Each motor of our twin-motor survey aircraft needs a mount between its back and the nacelle's firewall. Motor and mount go in and out together through the nacelle's round mouth, about 68 mm across, and the fixing screws must be reachable with a key from the front, past the motor.

The motor is 50 mm across and takes four M3 screws from behind, on a 25 mm circle. A sensor boss, 9 mm wide and 2 mm long, stands out of the middle of its back, with a lead. The firewall has a central opening of 31.4 mm, and four M3 nuts on a 59 mm circle in line with the motor's screws. Round the opening, between the nuts, it has air holes 11 mm wide. Cooling air must pass round the motor and through the firewall. Motor and propeller weigh 0.25 kg; a landing at 30 g bends the mount with about 2.2 N m. 120 a year.

The key has to pass a 50 mm motor, so the outer screws stand on the 59 mm circle, where their 5.5 mm heads clear the motor by almost 2 mm. A full disc of that size would block the cooling air. I use a cross instead: a 35 mm disc for the motor's screws and four arms 8 mm wide, 67 mm from tip to tip, which just passes the mouth.

It is laser-cut from 2.28 mm aluminium 6061-T6 sheet. In a landing the upper and lower arms take the 2.2 N m as 37 N each, 12 mm from the disc: 65 MPa, against a yield of about 240. Plywood of that thickness would not bear it.

The 10 mm centre hole clears the sensor's boss, which ends inside the sheet, and lets its lead through. The motor screws' heads lie in the firewall's opening, so the plate sits flat. All eight holes are 3.4 mm.

CAD program (FreeCAD, mm):

```python
"""Motor plate. Takes the motor's four M3 screws on their 25 mm circle; it passes the nacelle's mouth, through which its own are reached."""

import FreeCAD as App
import Part
from FreeCAD import Vector

MOUNT_T = 2.28
MOUNT_R = 29.5
MOTOR_PCD = 25


def cross(radius):
    return [(radius, 0), (0, radius), (-radius, 0), (0, -radius)]


def slot(length, width):
    x, r = length / 2, width / 2
    edges = [
        Part.LineSegment(Vector(-x, -r, 0), Vector(x, -r, 0)).toShape(),
        Part.Arc(Vector(x, -r, 0), Vector(x + r, 0, 0), Vector(x, r, 0)).toShape(),
        Part.LineSegment(Vector(x, r, 0), Vector(-x, r, 0)).toShape(),
        Part.Arc(Vector(-x, r, 0), Vector(-x - r, 0, 0), Vector(-x, -r, 0)).toShape(),
    ]
    return Part.Face(Part.Wire(edges)).extrude(Vector(0, 0, MOUNT_T))


plate = Part.makeCylinder(MOTOR_PCD / 2 + 5, MOUNT_T)
arm = slot(2 * MOUNT_R, 8)
for angle in (0, 90):
    plate = plate.fuse(arm.rotated(Vector(0, 0, 0), Vector(0, 0, 1), angle))
plate = plate.removeSplitter()

plate = plate.cut(Part.makeCylinder(5, MOUNT_T + 2, Vector(0, 0, -1)))
for x, y in cross(MOUNT_R) + cross(MOTOR_PCD / 2):
    plate = plate.cut(Part.makeCylinder(1.7, MOUNT_T + 2, Vector(x, y, -1)))

result = plate
Part.show(result)
```
